Coolant has to cross from a fixed arm into the back of a lathe's tool disc. A small sliding piece closes the gap and follows the disc. Sizes are in mm.
- Disc: flat steel back with inlets of 6.8 diameter; it moves 5 away from the arm, turns, and comes back, with the piece rubbing on it
- Arm: its face lies 2 from the locked disc; bore 14, 15 deep. The bore's wall is smooth only from 1.5 to 9.7 deep, as a lead-in lies before that and the coolant enters beyond it
- The piece must also be able to retreat by 1
- An O-ring 10.5 x 2 seals it in the bore
- A spring of 12 outside and 10 inside pushes on its rear end
- Coolant at 5 bar, with fine chips; no grease
- 300 a year

Something must rub here, and it should be the cheap part. Acetal slides on steel without grease, hardly swells in coolant and wears before the disc does. At 300 a year it is turned from rod and parted off.

The bush is 16 mm long: 2 mm bridge the gap and 14 mm sit in the bore, which leaves the 1 mm of retreat. With the disc forward, the seal's groove reaches into the lead-in, and only the 5 mm behind it still guide the bush. That is enough: at a friction of 0.3 the turning disc drags it 11 mm ahead of this guide, which shifts the thrust by 0.3 x 11 = 3.3 mm. The face has a radius of 6.45 mm, so it stays flat on the disc. The outside of 13.9 mm has 0.1 mm of play.

The seal's groove starts 5 mm from the rear end. Over the whole stroke the O-ring, centred in its groove, then stays between 1.7 and 9.7 mm deep, just inside the smooth wall. A groove floor of 10.7 mm squeezes it by 0.35 mm.

The 6 mm bore leaves 2.35 mm of wall under the groove, and a rear face wide enough for the spring. Coolant pushes only on the ring between 14 and 6 mm diameter, so it presses the bush on the disc with at most 0.5 MPa x 126 mm² = 63 N. Over 94 mm² of contact that is 0.7 MPa, which is light for acetal.

CAD program (FreeCAD, mm):

```python
"""Coolant bush. Its spring and the coolant press it on the disc. Its rear end lies on z = 0, and the end that rubs on the disc is at the top"""

import FreeCAD as App
import Part
from FreeCAD import Vector

COOLANT_BORE = 6
BUSH_D = 14
BUSH_LENGTH = 16
BUSH_GLAND = (10.7, 14, 5, 7.65)


def groove(inner, outer, z0, z1):
    base = Vector(0, 0, z0)
    return Part.makeCylinder(outer / 2, z1 - z0, base).cut(Part.makeCylinder(inner / 2, z1 - z0, base))


bush = Part.makeCylinder((BUSH_D - 0.1) / 2, BUSH_LENGTH)
top_edge = [e for e in bush.Edges if e.CenterOfMass.z > BUSH_LENGTH - 0.01]
bush = bush.makeChamfer(0.5, top_edge)
bush = bush.cut(Part.makeCylinder(COOLANT_BORE / 2, BUSH_LENGTH))
bush = bush.cut(groove(*BUSH_GLAND))

result = bush
Part.show(result)
```
